Inside a small quadcopter, a light shelf is needed for the radio receiver, above the power board.

- It sits on four nylon posts on a 30.5 mm square, centred on the craft. Each ends in an M3 stud, 6 mm tall.
- It must stay on the studs without nuts, and lift off by hand when a flight controller is fitted there.
- The receiver weighs a few grams and is held with tape or a cable tie.
- Wiring on the board below should stay visible and within reach.
- Room round the centre: 24 mm to the side, where the battery plug stands, and 29 mm to the front and rear.
- 3,000 a year.

The load is tiny, so the grip on the studs decides the design. I drill the four holes 2.9 mm, a push fit on the crests of the 3 mm nylon threads. The plate then holds by itself and still pulls off by hand.

It is routed from 1.5 mm phenolic laminate, which leaves 4.5 mm of each stud free. At 36.5 mm square it stays well inside the room given. The corner radius of 3 mm is centred on the holes, so there is an even 1.55 mm of material outside each.

Four triangular windows open the view to the board and leave an X of struts about 3.8 mm wide, inside a 4.5 mm rim. A cable tie can go round any of them.

The model, in CadQuery:

```python
"""Stack deck."""

import cadquery as cq

THIN_T = 1.5  # thickness of the laminate
STACK_PITCH = 30.5  # flight controller standard, M3
DECK_W, DECK_R = 36.5, 3
DECK_HOLE_D = 2.9  # a push fit on the crests of the nylon studs
DECK_WINDOW_BASE, DECK_WINDOW_TIP, DECK_WINDOW_R = 13.7, 2.7, 1.7


def triangle(base, half, tip, radius):
    """A triangular window, symmetrical about the y axis."""
    return (
        cq.Sketch()
        .polygon([(-half, base), (0, tip), (half, base), (-half, base)])
        .vertices()
        .fillet(radius)
        .reset()
    )


deck = (
    cq.Workplane("XY")
    .box(DECK_W, DECK_W, THIN_T, centered=(True, True, False))
    .edges("|Z")
    .fillet(DECK_R)
    .faces(">Z")
    .workplane(origin=(0, 0, 0))
    .rarray(STACK_PITCH, STACK_PITCH, 2, 2)
    .hole(DECK_HOLE_D)
)

window = (
    cq.Workplane("XY")
    .placeSketch(triangle(DECK_WINDOW_BASE, DECK_WINDOW_BASE - DECK_WINDOW_TIP, DECK_WINDOW_TIP, DECK_WINDOW_R))
    .extrude(THIN_T)
)
for angle in range(0, 360, 90):
    deck = deck.cut(window.rotate((0, 0, 0), (0, 0, 1), angle))

result = deck
```
